- Presses two network cables, with their screens folded back over the jackets, onto an unpainted, zinc-coated steel shelf, so that the screens are earthed.
- Datum: shelf's top, midway between the cables (mm).
- Cables: 6 to 8.5 in diameter, side by side, about 17 apart, both the same size.
- Shelf: an M3 thread, 2.4 deep, at the datum. Free space under it for 12.
- Above: a cover's underside, at least 15 up.
- Beside: the next pair's centre, 33.6 away.
- Along the cables: a circuit board's edge, 7 ahead and 1.6 high, and the cover's skirt, 6.5 behind.
- An installer tightens it with a small screwdriver, to about 0.1 Nm, after laying in the cables.
- It must conduct and not rust indoors.
- 240,000 a year.

Two cables and one thread suggest one bridge with a wing over each cable. I make it from DC01 steel strip, 1.5 x 10 mm, in a progressive die, and plate it with nickel.

The middle is flat, with a 3.4 mm hole for an M3 screw. Each wing arches up to 3.9 mm on its middle line, 8.4 mm from the centre, and comes down again at 13.2 mm, so a cable can't slip out sideways. The arches' inside radius is 2.8 mm, less than any cable's, so each cable bears on its wing's two flat slopes, which press the screen without cutting it. The strip's slit edges lie across the screens, so it must go into the die with their burrs on what becomes the clamp's top.

On cables of 6 to 8.5 mm the clamp rides 2.9 to 6 mm above the shelf. An M3 x 12 screw still reaches 4.5 mm below the shelf's top at the highest place, through the whole thread.

At 0.1 Nm the screw pulls 0.1 / (0.2 x 0.003) = 167 N, or 83 N a cable. The weak section is at the hole, where 6.6 mm of width is left. I estimate that it folds at about 0.16 Nm, so the screw may only be nipped up.

CAD program (OpenSCAD, mm):

```openscad
// Screen clamp.

$fn = 96;

M3_CLEAR = 3.4;
CLAMP_T = 1.5;
CLAMP_W = 10;
CLAMP_RADII = [2.8, 1, 1, 2.8];
CLAMP_LINE = [[-13.2, 0.7], [-8, 5.6], [-4.1, CLAMP_T / 2], [4.1, CLAMP_T / 2], [8, 5.6], [13.2, 0.7]];
eps = 0.01;

// Unit normal to the left of the line from a to b.
function normal(a, b) = [a.y - b.y, b.x - a.x] / norm(b - a);

// One side of the sheet, at a distance to the left of its middle line.
function side(line, thickness, radii, distance) =
    let (last = len(line) - 1)
    [
        line[0] + distance * normal(line[0], line[1]),
        for (i = [1 : last - 1])
            let (
                m = normal(line[i - 1], line[i]),
                n = normal(line[i], line[i + 1]),
                turn = atan2(cross(m, n), m * n),
                r = sign(turn) * (radii[i - 1] + thickness / 2),
                centre = line[i] + (m + n) * (r / (1 + m * n)),
                start = atan2(m.y, m.x),
                steps = ceil($fn * abs(turn) / 360)
            )
            for (k = [0 : steps])
                let (a = start + turn * k / steps)
                centre + (distance - r) * [cos(a), sin(a)],
        line[last] + distance * normal(line[last - 1], line[last])
    ];

// Bent sheet about its middle line in XZ, with one inside radius for each corner.
module bent(line, thickness, radii, width) {
    left = side(line, thickness, radii, thickness / 2);
    right = side(line, thickness, radii, -thickness / 2);

    rotate([90, 0, 0])
        linear_extrude(width, center = true)
            polygon([
                each left,
                for (i = [len(right) - 1 : -1 : 0]) right[i]
            ]);
}

module clamp() {
    difference() {
        bent(CLAMP_LINE, CLAMP_T, CLAMP_RADII, CLAMP_W);
        translate([0, 0, -eps])
            cylinder(d = M3_CLEAR, h = CLAMP_T + 2 * eps);
    }
}

clamp();
```
